We need the inner front wall of a desktop graphics enclosure. It ties base, covers and rail together, lets air in and holds down the front of a removable lid. Datum: middle of the case's lower front edge; x right as seen from the rear, y back into the case, z up, in mm. Outer face at y 1.2; sides within x ±97.6. The base's sides rise to z 21 and turn 5 mm inward there, from y 3.1 on. The top rail ends at x 16.

Fixings (x, z): base (±59.5, 5.3); left cover (-94.2, 71), (-94.2, 194), (-44, 229); top rail (-68.7, 227), (-19.3, 227); front fascia, 2.5 mm screws from inside, x ±50, z 45 and 189.

The lid's underside is at z 232.8. A tab on its skirt, z 204.5 to 211.5, slides forward inside the right edge to y 10 and must not rise. The side panel's 7 wide hooks, at y 10, hang on the right edge at z 46 and 156. They are bare metal and earth the panel.

A hand on the lid puts up to 150 N on this end. Indoors; 20,000 a year.

The wall has to hold the lid both ways: up against a leaning hand, and down against lifting. Both features fold from the same 1.0 mm DC01 blank, made in a progressive die and powder coated.

For the hand, a flange 64 mm wide and 20 mm deep at the top edge gives the lid a seat. For lifting, the right side flange widens from 12.5 to 18 mm above z 211.7. This prong starts 0.2 mm higher than the top of the lid's tab, and its edge slopes at 20 degrees to lead the tab under. Where the two cross, the gap is 0.55 mm.

Lower down, two notches 14 mm high take the side panel's hooks and leave 4.5 mm of flange beside them. Powder there would insulate the hooks, which earth the panel, so the lower edge of each notch, and the inner face next to it, are masked before coating. So is the foot of the outer face, up to z 10, where the base's 9 mm lip lies against it: through powdered joints the wall itself has no sure earth to pass on. Dots round the two base holes wouldn't do, since the coats round them would hold the bare faces apart. The base's designer is asked to leave the whole inner face of that lip bare too, and to make sure that the base itself is earthed.

The middle has 264 holes of 5 mm for air, kept clear of the four 3.4 mm fascia holes. Holes to base and cover are 2.7 mm. Those to the rail are 2.9, since there the wall lies under the rivet head and has to float. The two holes at x -94.2 end only 0.05 mm from the left bend, which would pull them out of round if they were pierced in the flat blank. So the die pierces them after that bend, with the punch on the inside, where it passes the flange by 1.05 mm.

The model, in CadQuery:

```python
"""Front wall.

It is drawn at the rear, where y is as in the brief, and mirrored to its place at the end. The result's origin is the
middle of the case's lower rear edge, with y to the front, so its outer face lies at y 380.8.
"""

from math import radians, sqrt, tan
import cadquery as cq

WIDTH, HEIGHT = 198, 234
DEPTH = 382
SKIN = 1.2
WALL = 1.0
PLAY = 0.2
SIDE = WIDTH / 2
EDGE = 2 * SKIN  # outer radius of a cover's flange
INSIDE = SKIN + WALL  # inner face of the wall, before it is mirrored
BASE_TOP = 21
POST_X = SIDE - SKIN - PLAY  # outer face of the side flanges
POST, POST_Z, POST_NOTCH = 12.5, (29, 222), (4.5, 14)  # the notches take the side panel's hooks: root and height
PRONG, SEAT_X, SEAT = 18, (20, 84), 20  # the front wall keeps the lid down by a prong, and bears it on a flange
WALL_CORNER, WAIST, WAIST_Z = 8, 92, (BASE_TOP, 26)
INTAKE_D, INTAKE_PITCH = 5, (8, 7)
FRONT_INTAKE = (16, 17)
RIVET_HOLE = 2.7
RIVET_CLEAR = 2.9
BASE_RIVETS = [(-59.5, 5.3), (59.5, 5.3)]
SIDE_RIVETS, TOP_RIVET = [(-94.2, 71), (-94.2, 194)], (-44, 229)

RAIL_RIVETS = [(TOP_RIVET[0] + side * 24.7, 227) for side in (-1, 1)]
HOOK_SLOPE = 20
LANCE_W = 7
LANCE_RISE = 30
LANCE_BITE = SKIN / 2 * tan(radians(LANCE_RISE / 2)) + (SKIN + WALL) / tan(radians(LANCE_RISE))  # so far from its root a tab wedges on a wall
PANEL_LANCES = [(y, z) for y in (10, DEPTH - 10) for z in (50, 160)]
LID_LANCE = (DEPTH - SKIN - POST - LANCE_BITE - 1.3, 208)  # above the tallest card, with 0.5 of play at the wall
RELIEF = 1.8
BOSSES = [(x, z) for x in (-50, 50) for z in (45, HEIGHT - 45)]


def across(y):
    """The x, z plane at y; it faces the rear."""
    return cq.Workplane("XZ", origin=(0, y, 0))


def pierce(body, centres, diameter):
    """Round holes through the wall."""
    return body.cut(across(INSIDE).pushPoints(centres).circle(diameter / 2).extrude(WALL))


def intake(centre, count, spacing=INTAKE_PITCH):
    """Staggered hole centres about a point."""
    (columns, rows), (pitch, rise) = count, spacing
    return [(centre[0] + (i - (columns - 1 - j % 2) / 2) * pitch, centre[1] + (j - (rows - 1) / 2) * rise)
            for j in range(rows) for i in range(columns - j % 2)]


def rounded(corners, radius, sharp):
    """A plate with rounded corners between two sharp ones; a corner's third number is a radius of its own."""
    start, end = sharp
    plate = cq.Workplane("XY").polyline([start, *[c[:2] for c in corners], end]).close().extrude(WALL)
    radii = [(*c, radius)[2] for c in corners]
    for r in sorted(set(radii)):
        points = [cq.Vector(c[0], c[1], WALL / 2) for c, own in zip(corners, radii) if own == r]
        plate = (
            plate.edges("|Z")
            .filter(lambda e: any((e.Center() - p).Length < 0.01 for p in points))
            .fillet(r)
        )
    return plate


def flange(start, end, leg, tip=1.5):
    """A square bend along the outer corner from start to end, with its leg along y.

    The sheet that it leaves lies towards run x Y; leg is a width, or free corners as (along, out).
    """
    run, radius = cq.Vector(*end) - cq.Vector(*start), 2 * WALL
    length = run.Length
    corners = leg if isinstance(leg, list) else [(0, leg), (length, leg)]
    outer, inner = radius - radius / sqrt(2), radius - (radius - WALL) / sqrt(2)
    bend = (
        cq.Workplane("YZ")
        .moveTo(radius, 0)
        .threePointArc((outer, outer), (0, radius))
        .lineTo(WALL, radius)
        .threePointArc((inner, inner), (radius, WALL))
        .close()
        .extrude(length)
    )
    body = bend.union(rounded(corners, tip, [(0, radius), (length, radius)]))
    plane = cq.Plane(origin=start, xDir=run, normal=run.cross(cq.Vector(0, 1, 0)))
    return cq.Workplane(obj=body.val().moved(cq.Location(plane)))


(left, right), top, catch = SEAT_X, HEIGHT - SKIN, LID_LANCE[1] + LANCE_W / 2 + PLAY

# The sheet, standing at the rear
wall = (
    across(INSIDE)
    .center(0, HEIGHT / 2)
    .rect(2 * (POST_X - 2 * WALL), HEIGHT - 2 * EDGE)
    .extrude(WALL)
    .edges("|Y")
    .fillet(WALL_CORNER)
)
waists = (
    across(INSIDE)
    .pushPoints([(x, sum(WAIST_Z) / 2) for x in (-SIDE, SIDE)])
    .rect(2 * (SIDE - WAIST), WAIST_Z[1] - WAIST_Z[0])
    .extrude(WALL)
    .edges("|Y")
    .fillet(1)
)
wall = wall.cut(waists)

# Room for the seat's bend, with a relief at each end
gap = (
    across(INSIDE)
    .polyline([
        (left - RELIEF, top),
        (left - RELIEF, top - 3 * WALL),
        (left, top - 3 * WALL),
        (left, top - 2 * WALL),
        (right, top - 2 * WALL),
        (right, top - 3 * WALL),
        (right + RELIEF, top - 3 * WALL),
        (right + RELIEF, top),
    ])
    .close()
    .extrude(WALL)
)
wall = wall.cut(gap)

wall = pierce(wall, [*BASE_RIVETS, TOP_RIVET], RIVET_HOLE)
wall = pierce(wall, RAIL_RIVETS, RIVET_CLEAR)
wall = pierce(wall, BOSSES, 3.4)
wall = pierce(wall, intake((0, HEIGHT / 2), FRONT_INTAKE), INTAKE_D)

# Right flange, with the notches and the prong
root, height = POST_NOTCH
corners = [(POST_Z[0], POST)]
for low in sorted({z - LANCE_BITE for _, z in PANEL_LANCES}):
    corners += [(low, POST, 0.5), (low, root, 0.5), (low + height, root), (low + height, POST)]
corners += [(catch, POST, 0.5), (catch + (PRONG - POST) * tan(radians(HOOK_SLOPE)), PRONG), (POST_Z[1], PRONG)]
post = [(z - POST_Z[0], *rest) for z, *rest in corners]

wall = (
    wall.union(flange((-POST_X, SKIN, POST_Z[1]), (-POST_X, SKIN, POST_Z[0]), POST))
    .union(flange((POST_X, SKIN, POST_Z[0]), (POST_X, SKIN, POST_Z[1]), post))
    .union(flange((right, SKIN, top), (left, SKIN, top), SEAT))
)

# These lie so close to the left bend that they are pierced after it
wall = pierce(wall, SIDE_RIVETS, RIVET_HOLE)

# Masked before coating, for earth: the lower edge of each notch with the inner face next to it, and the outer face up to z 10

result = wall.mirror("XZ", (0, DEPTH / 2, 0))
```
